- Four of these per crawler, 16 a year. Each stands on a track's main beam and holds up the two rails on which the belt's upper run slides.
- The beam's top is 80 wide, in 6061 aluminium.
- Two 40 mm square aluminium bearers run lengthwise, centred 100 to each side of the beam's middle. Their undersides lie 98 above the beam.
- Between the bearers the belt's drive lugs hang down to 25 above that underside.
- Belt and rails put about 125 N on a post. Someone stepping on the belt adds 1 kN on one bearer.
- The belt drags lengthwise with a quarter of its load, on top of the rails, 153 above the beam.
- Mud and sea water pass through all the time.

I make the post a single 10 mm plate standing across the track, laser cut and welded to beam and bearers. Mud finds no pocket in it.

Its foot is 70 wide, which leaves 5 mm of the beam's top on each side for the weld. From there it widens to 250 at the top and so reaches 5 mm past each bearer. The top is straight and stays 25 mm under the lugs.

A step on one side gives 1 kN × 100 = 100 N m at the foot, where the modulus is 10 × 70² / 6 = 8,200 mm³: 12 MPa. Lengthwise the plate is weak, with a modulus of 70 × 10² / 6 = 1,170 mm³, but the drag of about 310 N at 153 mm above the foot gives only 41 MPa, even if one post takes it all. The upper corners are 25 mm high, so the plate doesn't run out to a thin edge under the bearers.

The model, in CadQuery:

```python
"""Rail post, drawn lying flat: x runs across the track, y up from the beam's top, and z along the track.

The constants keep the crawler's own axes: x across, y lengthwise, z up.
"""

import math
import cadquery as cq


def both_halves(half):
    return [*half, *((-x, y) for x, y in reversed(half))]


PITCH, TEETH = 68, 22
PITCH_R = PITCH * TEETH / (2 * math.pi)
BELT_T = 10
DRUM_R = PITCH_R - BELT_T / 2
BEAM_W = 160
PLATE_T = 10
SLIDE_RAIL_W = 15
RAIL_BEARER_W = 40
RAIL_POST_H = DRUM_R - SLIDE_RAIL_W - RAIL_BEARER_W - BEAM_W / 2
RAIL_POST = both_halves([(35, 0), (125, RAIL_POST_H - 25), (125, RAIL_POST_H)])

result = cq.Workplane("XY").polyline(RAIL_POST).close().extrude(PLATE_T / 2, both=True)
```
